The tow link sits between a towed survey vehicle and its cable, and also carries the loop for the recovery hook. Work from the vehicle-side pin, with x toward the cable.

At x 0 it takes the toggle's tongue, 8 mm thick, whose corners reach 11.7 mm past an 8 mm pin lying across. The toggle is 20 mm round up to a square shoulder 13 mm short of that pin, and the link swings up and down on it. At the far end it takes the cable grip's eye: 8 mm thick, 11 mm radius, on an 8 mm pin parallel to the first. Both pins clamp over a width of 16 mm and have 13 mm hexagon heads.

The loop is 10 mm stainless rod, welded on top with its feet centred at x 26 and x 66.

The cable pulls with 1,000 N along x. The hook pulls with 1,200 N at 46° to x, in line with the first pin. Everything is wet with sea water. The yearly need is five.

Both ends hold an 8 mm eye on the same kind of pin, so both get the same fork: an 8.4 mm slot reaching 13 mm from the pin, with flats 16 mm apart for head and washer.

It is turned from 316, which welds to the loop. The ends are 20 mm across and the waist 16 mm. A flat 6 mm above the axis runs along the waist and is 10.6 mm wide, just enough for the loop's 10 mm feet. The feet span x 21 to 71. The waist runs from x 17 to 75, which puts the pins 92 mm apart.

Under the hook, 1,200 × sin 46° = 863 N bends the waist at the first foot, 21 mm from the pin. That is 863 × 21 / 333 mm³ = 54 MPa, and about 59 with the pull along the bar, against a yield of 205.

The pin holes are reamed after the loop is welded on, so that welding can't pull them out of line.

CAD program (build123d, mm):

```python
"""Tow link. One fork for the toggle and one for the grip's eye, with the loop's seat between them."""

from build123d import *

Y = Vector(0, 1, 0)
SIDES = (-1, 1)
UP = (Align.CENTER, Align.CENTER, Align.MIN)
WING_PIVOT = (268, 0, 491)
WING_SET = 6
HINGE = (24, 62)
BRIDLE_SET = 40
APEX_T = 8
EYE_X = 273
EYE_R = 11
PIN_D = 8
TOGGLE_L, LINK_L = 30, 92  # from pin to pin
LINK_END = [(-10, 8), (-8, 10), (15, 10), (17, 8)]  # station from a pin, radius
LINK_PROFILE = [*LINK_END, *((LINK_L - x, r) for x, r in LINK_END[::-1])]
FORK_FLATS, FORK_FLAT_END, FORK_GAP, FORK_THROAT = 16, 13, APEX_T + 0.4, 13
LOOP_SEAT = 6  # a flat on the link's waist, as wide as the loop's feet
WING = Pos(WING_PIVOT) * Rot(0, -WING_SET, 0)
HINGE_AT = (WING * Pos(HINGE[0], 0, HINGE[1])).position
BRIDLE = Pos(HINGE_AT) * Rot(0, BRIDLE_SET, 0) * Rot(0, 0, 180)
TOGGLE = BRIDLE * Pos(EYE_X, 0, 0)
LINK = TOGGLE * Pos(TOGGLE_L, 0, 0)
THIMBLE = LINK * Pos(LINK_L, 0, 0)
FORKS = (TOGGLE, LINK * Rot(-90, 0, 0), THIMBLE * Rot(0, 180, 0) * Rot(-90, 0, 0))  # z along the pin, x toward the throat


def bore(at, along, d, depth):
    with Locations(Plane(at, z_dir=along)):
        Cylinder(d / 2, depth, align=UP, mode=Mode.SUBTRACT)


def lathe(points):
    """A half section (station, radius) to revolve about X."""
    return Face(Wire.make_polygon(points))


LINK_HOLES = [((x, FORK_FLATS / 2, 0), -Y, PIN_D, FORK_FLATS) for x in (0, LINK_L)]


def cut_fork(place):
    """The slot for an eye, and the flats for the pin's head and washer."""
    with Locations(place):
        with Locations((FORK_THROAT, 0, 0)):
            Box(4 * EYE_R, 4 * EYE_R, FORK_GAP, align=(Align.MAX, Align.CENTER, Align.CENTER), mode=Mode.SUBTRACT)
        with Locations(*((FORK_FLAT_END, 0, s * FORK_FLATS) for s in SIDES)):
            Box(4 * EYE_R, 4 * EYE_R, FORK_FLATS, align=(Align.MAX, Align.CENTER, Align.CENTER), mode=Mode.SUBTRACT)


(x0, _), (x1, _), (waist, _) = LINK_PROFILE[0], LINK_PROFILE[-1], LINK_END[-1]
with BuildPart() as link:
    revolve(lathe([(x0, 0), *LINK_PROFILE, (x1, 0)]), Axis.X)
    for fork in FORKS[1:]:
        cut_fork(LINK.inverse() * fork)
    with Locations((LINK_L / 2, 0, LOOP_SEAT)):
        Box(LINK_L - 2 * waist, 4 * EYE_R, EYE_R, align=UP, mode=Mode.SUBTRACT)
    for hole in LINK_HOLES:
        bore(*hole)

result = link.part
```
